- Covers the mains joints under a printer's heated bed: heater leads, thermal fuse, temperature sensor and earth screw.
- Hangs under a flat aluminium pan, over an opening 78 x 70 mm (x by y). Datum: the opening's middle.
- M5 threads in the pan at y = ±50.
- A carrier tube 80 mm high begins 50 mm inboard in x. The pan's edge is 55 mm outboard.
- A drag chain's bracket of 2 mm sheet runs from that tube to beyond the pan's edge, at y = -27 to -25. Its top lies 50 mm below the pan.
- Two cables come in from the outboard side: 7 mm through an M20 gland, whose nut is 26 mm across flats, and 3.5 mm through a grommet for a 16 mm hole.
- It rides up and down with the bed. Air at 70 °C, with the bed at 120 °C above.
- Must come off from below for service. 150 a year.

Live 230 V joints need a closed cover that one person can take off from underneath. I fold it from 1.5 mm 5052, which bends well and needs no paint in the heat.

It is an open-topped pan, 84 mm in x and 76 in y, so it covers the opening all round and stays 8 mm clear of the carrier tube. Two walls end in 22 mm wings that lie flat on the bed's pan. Each has one 5.5 mm hole, so two screws free the box from the pan. The chain's bracket bars the straight way down: with the mains plug out, lower the box 3 mm, slide it 40 mm toward +y, then lower it beside the bracket. The cables still run through its wall, so the leads inside need 100 mm of slack to let it hang clear. To take it right away, undo the joints and draw the cables out.

The gland sets the depth. Its nut measures 30 mm over the corners, and at 44 mm deep it fits with at least 5 mm to spare above and below. The same height stays within the tube's 80 mm, so the box hangs no lower than the tube. It leaves 6 mm over the chain's bracket, so the box can't grow much deeper.

Gland and grommet holes share the outboard wall, 34 mm apart, which leaves room to turn the nut.

The grommet is a blind one for the 16 mm hole, pierced for the cable, so that it closes round it. An open grommet with a 12 mm bore would leave 8.5 mm free beside the 3.5 mm cable, next to live joints. The slits at the folded corners are 2.1 mm wide and admit no finger.

CAD program (FreeCAD, mm):

```python
"""Junction box. It covers the heater's leads and thermal fuse, the sensor and the earth screw.

Here x runs along the brief's y, y points outboard, and z = 0 is the underside of the box's floor, 44 below the pan.
"""

import FreeCAD as App
import Part
from FreeCAD import Vector
import math

T, THIN = 1.5, 1  # this box's sheet, and a thinner one that only another grommet fits; every inside bend radius is one thickness
CLEAR = {3: 3.4, 4: 4.5, 5: 5.5, 6: 6.6}  # clearance holes, ISO 273 medium
JUNCTION = (76, 84, 44)
JUNCTION_GLAND = -14
JUNCTION_GROMMET = 20
WING = 22
GROMMETS = {"Liner grommet": (25, 19, THIN), "Lid grommet": (35, 28, T), "Small grommet": (16, 0, T)}  # hole, bore, sheet; the small one is blind, and pierced for its cable
SMALL_HOLE = GROMMETS["Small grommet"][0]
GLAND_D = 20
XP = Vector(1, 0, 0)
YP = Vector(0, 1, 0)
YN = Vector(0, -1, 0)
DOWN = Vector(0, 0, -1)


def span(length, middle=0):
    return middle - length / 2, middle + length / 2


def drill(shape, d, depth, points, way):
    return shape.cut([Part.makeCylinder(d / 2, depth, Vector(*p), way) for p in points])


def prism(face, axis, ends):
    """Extrudes a face along an axis. Its coordinates are (y, z) along X and (x, z) along Y."""
    turn, way = {"X": (App.Rotation(Vector(1, 1, 1), 120), XP), "Y": (App.Rotation(XP, 90), YP)}[axis]
    start = App.Placement(way * min(ends), turn)
    return face.transformed(start.toMatrix()).extrude(way * abs(ends[1] - ends[0]))


def outline(points):
    """A closed outline; a third number rounds that square corner."""
    corners = [Vector(p[0], p[1], 0) for p in points]
    bends = []
    for i, (p, c) in enumerate(zip(points, corners)):
        r = p[2] if len(p) == 3 else 0
        back = (corners[i - 1] - c).normalize() * r
        ahead = (corners[(i + 1) % len(corners)] - c).normalize() * r
        middle = c + (back + ahead) * (1 - math.sqrt(0.5))
        bends.append((c + back, middle, c + ahead, r))
    edges = []
    for (start, middle, stop, r), following in zip(bends, bends[1:] + bends[:1]):
        if r:
            edges.append(Part.Arc(start, middle, stop).toShape())
        edges.append(Part.LineSegment(stop, following[0]).toShape())
    return Part.Face(Part.Wire(edges))


def fold(axis, path, ends, t=T):
    """Sheet with square bends, which lies on the left of the path."""
    ways = [Vector(b[0] - a[0], b[1] - a[1], 0).normalize() for a, b in zip(path, path[1:])]
    inward = [Vector(-w.y, w.x, 0) * t for w in ways]
    shifts = [inward[0], *(a + b for a, b in zip(inward, inward[1:])), inward[-1]]
    far = [(p[0] + s.x, p[1] + s.y) for p, s in zip(path, shifts)]
    radii = [2 * t if a.cross(b).z > 0 else t for a, b in zip(ways, ways[1:])]
    near_bends = [(*p, r) for p, r in zip(path[1:], radii)]
    far_bends = [(*p, 3 * t - r) for p, r in zip(far[1:], radii)]
    return prism(outline([path[0], *near_bends, path[-1], far[-1], *far_bends[::-1], far[0]]), axis, ends)


def winged_pan(w, h, deep, t):
    """A pan whose two side walls end in wings, by which it lies on a wall."""
    sides = fold("Y", [(-w / 2 - WING, deep - t), (-w / 2, deep - t), (-w / 2, 0), (w / 2, 0), (w / 2, deep - t), (w / 2 + WING, deep - t)], span(h - 4 * t), t)
    ends = fold("X", [(-h / 2, deep), (-h / 2, 0), (h / 2, 0), (h / 2, deep)], span(w - 4 * t), t)
    return sides.fuse(ends).removeSplitter()


JUNCTION_SCREWS = span(JUNCTION[0] + WING + 2)

_, h, deep = JUNCTION
p = winged_pan(*JUNCTION, T)
p = drill(p, CLEAR[5], T, [(x, 0, deep) for x in JUNCTION_SCREWS], DOWN)
p = drill(p, GLAND_D + 0.3, T, [(JUNCTION_GLAND, h / 2, deep / 2)], YN)
p = drill(p, SMALL_HOLE, T, [(JUNCTION_GROMMET, h / 2, deep / 2)], YN)

result = p
Part.show(result)
```
